- Guides the lead screw of a finger drive just above its thrust bearing, and passes the bearing's force into the aluminium case.
- Screw journal: 3.97 mm, turning at up to 780 rpm, greased.
- Case, measured upward from the shoulder of the bearing's 9 mm seat: a 6 mm hole, 2.9 mm long, which opens into the nut's channel. Below the shoulder, 0.5 mm of the seat is free above the bearing.
- Bearing: 4 x 9 x 4 mm; it pushes upward with up to 270 N.
- Side load from the gears: under 20 N.
- Must come out when the drive is serviced.
- 1,200 a year.

A steel journal turning in aluminium would wear the case, so a phosphor bronze bush goes between them. It is turned and reamed in one chucking, which keeps bore and outside in line.

The bore is 4 mm, for 0.03 mm of play on the journal. The outside is 5.99 mm, so it slides into the 6 mm hole and comes out again; the bearing below keeps it in place.

A flange 8.8 mm across and 0.5 mm thick fills the free space above the bearing. It spreads the thrust over the shoulder: 270 N on the ring between 6 and 8.8 mm, 32 mm², is about 8 MPa.

The whole bush is 3.3 mm long. It uses nearly all of the hole and ends 0.1 mm below the channel's floor. A chamfer of 0.2 mm helps it in.

CAD program (FreeCAD, mm):

```python
"""Screw bush, z upward as in the case. z = 0 is the flange's underside, on the bearing; the shoulder of the bearing's seat is at z = 0.5."""

import FreeCAD as App
import Part
from FreeCAD import Vector

PIN_LEAD_IN = 0.2
SLIDE = 0.01
SCREW_D = 4
SCREW_WAY_D = 6
SCREW_BUSH_L, SCREW_BUSH_FLANGE = 3.3, (8.8, 0.5)  # the bearing stands against this flange

outside = SCREW_WAY_D - SLIDE
inside = SCREW_D
length = SCREW_BUSH_L
flange = SCREW_BUSH_FLANGE

piece = Part.makeCylinder(outside / 2, length)
top_edges = [e for e in piece.Edges if e.BoundBox.ZMin > length / 2]
piece = piece.makeChamfer(PIN_LEAD_IN, top_edges)
piece = piece.fuse(Part.makeCylinder(flange[0] / 2, flange[1])).removeSplitter()
piece = piece.cut(Part.makeCylinder(inside / 2, length))

result = piece.removeSplitter()
Part.show(result)
```
